Under a plasma cutting table, rows of these parts hold loose steel slats on edge. Each slat is 4 mm thick and 55 mm high, and warps with heat. Measured from the part's outer end, which meets the table's end rim, slats stand every 90 mm from 90 to 3,150 mm, and the part is butt-welded to its opposite half at 3,195 mm, between two cross tubes. It rests on cross tubes no more than 1,176 mm apart, and slat tops must lie 105 mm above those tubes. Plate and slats load it with 1.2 N/mm. The arc burns downward through the plate, and slats are replaced by hand. Build quantity: 400 a year.

A slat 55 mm high with its top at 105 mm must sit 50 mm above the cross tubes, so that is the height of the notch floor. I carry the bearer up to 80 mm. The notches are then 30 mm deep and keep the slats upright, while the bearer's top stays 25 mm below the plate and the arc.

The weakest section is the 50 mm under a notch. Taken as a simple span, the moment is 1.2 x 1,176² / 8 = 207 N m. With 6 mm plate the section modulus is 2,500 mm³ and the stress 83 MPa, against a yield of 235 MPa.

Notches are 4.6 mm wide: 0.6 mm of play lets a warped slat drop in and lift out by hand. Laser cutting S235 plate makes all 35 notches and the outline in one operation, and the part welds to tubes, rim and its opposite half. That last weld must not be left out: without it the ends would hang free between two tubes, and the simple span would not hold. It stays unpainted, as paint would burn.

The model, in FreeCAD:

```python
"""Slat bearer."""

import FreeCAD as App
import Part
from FreeCAD import Vector

SLAT_PITCH = 90
SLATS = 70
TABLE_L = (SLATS + 1) * SLAT_PITCH
BEARER_H, BEARER_T, NOTCH_H, NOTCH_W = 80, 6, 30, 4.6

x = -BEARER_T / 2
points = [Vector(x, TABLE_L / 2, 0), Vector(x, 0, 0), Vector(x, 0, BEARER_H)]
for k in range(SLATS // 2):
    y = (k + 1) * SLAT_PITCH
    points += [
        Vector(x, y - NOTCH_W / 2, BEARER_H),
        Vector(x, y - NOTCH_W / 2, BEARER_H - NOTCH_H),
        Vector(x, y + NOTCH_W / 2, BEARER_H - NOTCH_H),
        Vector(x, y + NOTCH_W / 2, BEARER_H),
    ]
points += [Vector(x, TABLE_L / 2, BEARER_H), points[0]]

bearer = Part.Face(Part.makePolygon(points)).extrude(Vector(BEARER_T, 0, 0))

result = bearer
Part.show(result)
```
